The underside of a small servo needs a removable lid that also holds what lies behind it. Measured from the centre of the case's lower end face (y along, up into the case), the face is 10.96 × 29.66 mm round an opening of 9.36 × 28.06 mm; four 1.4 mm screws with 2.5 mm heads, 0.7 mm high, come through 3 mm bosses in its corners at x ±4.05, y ±13.5; an 8 × 10 mm motor at y −7.13 stands 0.25 mm out of the face; a 9.1 mm wide board, with parts on its underside, has that side 1.6 mm up and must be pressed against ribs at y 1 and 8.5; and a rubber lead grommet sits in a 4.5 mm notch of the +y wall, its underside 2.4 mm up, and has to be clamped. The lid and screw heads may stand out 1.5 mm at most. Dry use, 30,000 a year.

The lid has several small jobs, so I mould them into one plate of PA6-GF30, 0.8 mm thick, rather than add clips. Between the screw heads a belly drops 0.3 mm lower and is hollow inside. Its floor is 0.8 mm thick, but thins to 0.5 mm in a sliver 0.4 mm deep at the motor's −y edge. It clears the motor's end by 0.05 mm, while the board's parts get 1.9 mm of room.

Four posts, 1.6 mm tall, stand under the board's long edges at the two ribs and trap it there without screws. A tongue, 4.4 mm wide and 2.7 mm tall, shuts the notch and squeezes the grommet by 0.3 mm, which clamps the lead.

Lips 0.7 mm high, with 0.05 mm of play to the case walls, locate the lid before the screws go in. They are chamfered to find the opening. The screw holes are 1.45 mm, so the threads bite only beyond the lid.

The model, in CadQuery:

```python
"""Bottom cover. x and y run as in the brief; the case's lower end face lies at z = 1.5, BASE_SEAM_Z."""

import math
import cadquery as cq

CASE_L, CASE_R = 30, 1.2
CASE_W = 11.3  # at the case's upper end, SEAM_Z; the walls' draft leaves 10.96 at the lower end
WALL = 0.8
DRAFT = 0.6
SLOPE = math.tan(math.radians(DRAFT))
PLAY = 0.05  # a side, between mouldings that slip together
LEAD_IN, BLEND = 0.2, 0.15
BELLY_Z, SCREW_SEAT_Z, BASE_SEAM_Z, SEAM_Z = 0.4, 0.7, 1.5, 17.8
BELLY_L = 23.6
SCREW_X, SCREW_Y = 4.05, 13.5
SCREW_CLEAR_D = 1.45
SCREW_BOSS_R = 1.5
CORNERS = [(sx * SCREW_X, sy * SCREW_Y) for sy in (-1, 1) for sx in (-1, 1)]


class Gear:
    """A spur gear of the servo's train. Only the pitch radii matter here: they place the motor."""

    def __init__(self, module, teeth):
        self.module = module
        self.teeth = teeth

    @property
    def pitch_r(self):
        return self.module * self.teeth / 2


MODULE = 0.3
MOTOR_PINION, WHEEL_1 = Gear(MODULE, 7), Gear(MODULE, 19)
PINION_3, WHEEL_4 = Gear(MODULE, 9), Gear(MODULE, 27)
PINION_4, SECTOR = Gear(MODULE, 11), Gear(MODULE, 31)
OUTPUT_Y = 8.5
PIN_C_Y = OUTPUT_Y - SECTOR.pitch_r - PINION_4.pitch_r
PIN_B_Y = PIN_C_Y - WHEEL_4.pitch_r - PINION_3.pitch_r
MOTOR_MESH_SWELL = 0.03  # wheel 1 and the motor's pinion grow as they are pressed on, so the motor stands further off
MOTOR_Y = PIN_B_Y - WHEEL_1.pitch_r - MOTOR_PINION.pitch_r - MOTOR_MESH_SWELL
MOTOR_D = 10
MOTOR_FLATS = 8
MOTOR_TAB_Y = -2
BOARD_Z = 3.1
LEDGES_Y = (1, OUTPUT_Y)
LEAD_Z = 5.3
RELIEF_NECK = (4.5, 2.8)
RELIEF_SQUEEZE = 0.3  # by the cover's tongue, which so clamps the lead


def level(z, y=0):
    return cq.Workplane("XY", origin=(0, y, z))


BASE_LEAN = (SEAM_Z - BASE_SEAM_Z) * SLOPE
BASE_W, BASE_L = CASE_W - 2 * BASE_LEAN, CASE_L - 2 * BASE_LEAN
ROOM_W, ROOM_L = BASE_W - 2 * WALL, BASE_L - 2 * WALL


def motor_outline(play=0):
    return cq.Sketch().circle(MOTOR_D / 2 + play).rect(MOTOR_FLATS + 2 * play, 2 * MOTOR_D, mode="i")


lip_x, lip_y = ROOM_W / 2 - PLAY - WALL / 2, SCREW_Y - SCREW_BOSS_R - 0.3
cover = (
    level(SCREW_SEAT_Z)
    .rect(BASE_W, BASE_L)
    .extrude(BASE_SEAM_Z - SCREW_SEAT_Z)
    .edges("|Z")
    .fillet(CASE_R - BASE_LEAN)
    .faces("<Z")
    .edges()
    .fillet(BLEND)
)
cover = cover.cut(level(SCREW_SEAT_Z).pushPoints(CORNERS).circle(SCREW_CLEAR_D / 2).extrude(WALL))

# belly between the screw heads, hollow inside for the motor's end and the board's parts
belly = (
    cq.Workplane("YZ")
    .polyline([
        (-BELLY_L / 2, BELLY_Z),
        (BELLY_L / 2, BELLY_Z),
        (BELLY_L / 2 + 0.3, SCREW_SEAT_Z),
        (BELLY_L / 2 + 0.3, BASE_SEAM_Z),
        (-BELLY_L / 2 - 0.3, BASE_SEAM_Z),
        (-BELLY_L / 2 - 0.3, SCREW_SEAT_Z),
    ])
    .close()
    .extrude(BASE_W / 2, both=True)
)
hollow = (
    level(BELLY_Z + WALL)
    .rect(2 * lip_x - WALL, 2 * lip_y - 1)
    .extrude(1)
    .edges("|Z")
    .fillet(0.5)
    .union(level(BELLY_Z + WALL, MOTOR_Y).placeSketch(motor_outline(2 * PLAY)).extrude(1))
)
cover = cover.union(belly).cut(hollow)

# lips under the board's long edges and behind the motor, and the four posts that press the board against the ribs
side_lips = (
    level(BASE_SEAM_Z)
    .pushPoints([(side * lip_x, (MOTOR_TAB_Y + lip_y) / 2) for side in (-1, 1)])
    .rect(WALL, lip_y - MOTOR_TAB_Y)
    .extrude(0.7)
)
motor_lip = level(BASE_SEAM_Z, PLAY - ROOM_L / 2 + WALL / 2).rect(4, WALL).extrude(0.7)
cover = (
    cover.union(side_lips)
    .union(motor_lip)
    .edges(">Z")
    .filter(lambda e: abs(e.Center().x) > lip_x + 0.1 or e.Center().y < 2 * PLAY - ROOM_L / 2)
    .chamfer(LEAD_IN)
)
posts = (
    level(BASE_SEAM_Z)
    .pushPoints([(side * (lip_x - 0.1), y) for side in (-1, 1) for y in LEDGES_Y])
    .rect(WALL - 0.2, 1.6)
    .extrude(BOARD_Z - BASE_SEAM_Z)
)
cover = cover.union(posts)

# tongue that shuts the notch and squeezes the strain relief
tongue = (
    level(BASE_SEAM_Z, (BASE_L - WALL) / 2)
    .rect(RELIEF_NECK[0] - 2 * PLAY, WALL)
    .extrude(LEAD_Z - RELIEF_NECK[1] / 2 + RELIEF_SQUEEZE - BASE_SEAM_Z)
)
result = cover.union(tongue)
```
